At each end of a robot track two buffers catch the carriage. I need the upright piece that they are mounted on.

It stands on a horizontal steel foot, 300 mm wide; take the middle of the foot's top as datum. The buffers are 80 mm across and have M12 studs 18 mm long. Their axes lie 44 mm above the foot and 96 mm apart. Behind the piece stand two steel ribs, each 16 mm thick and 86 mm high, with 130 mm between their centres. All of this is one welded stop.

In the worst impact each buffer pushes with 31 kN. The buffers wear and are changed from the front, with no access to the back. The track needs two, so 80 a year.

Buffers changed from the front need threads in the piece, and an 18 mm stud needs about that depth. A 20 mm plate gives it, so I laser-cut S235 of that thickness and tap two M12 holes right through.

The outline is 190 × 92 mm. It backs each 80 mm buffer completely, with 7 mm to spare at the sides, 4 mm below and 8 mm above.

The ribs stand 17 mm outside the buffers' axes. Between them the plate bends with 31,000 × 17 = 527 N m. Across a threaded hole 80 × 20 mm of section are left, with a modulus of 5,330 mm³, which gives 99 MPa against a yield of 225 at this thickness. This leaves out the help of the weld to the foot. The corners are rounded by 4 mm.

CAD program (CadQuery, mm):

```python
"""Stop face, drawn lying on its back. The origin is the middle of its rear face, 46 mm above the foot's top; y points up and z toward the buffers."""

import cadquery as cq

FRAME_TOP = 735
STOP_FOOT = (80, 300, 20)
STOP_FACE = (190, 92, 20)
BUFFER_GAP = 96
BUFFER_Z = 799

BUFFER_SEATS = (0, BUFFER_Z - FRAME_TOP - STOP_FOOT[2] - STOP_FACE[1] / 2, STOP_FACE[2])

result = (
    cq.Workplane("XY")
    .box(*STOP_FACE, centered=(True, True, False))
    .edges("|Z")
    .fillet(4)
    .faces(">Z")
    .workplane(origin=BUFFER_SEATS)
    .rarray(BUFFER_GAP, 1, 2, 1)
    .hole(12)
)
```
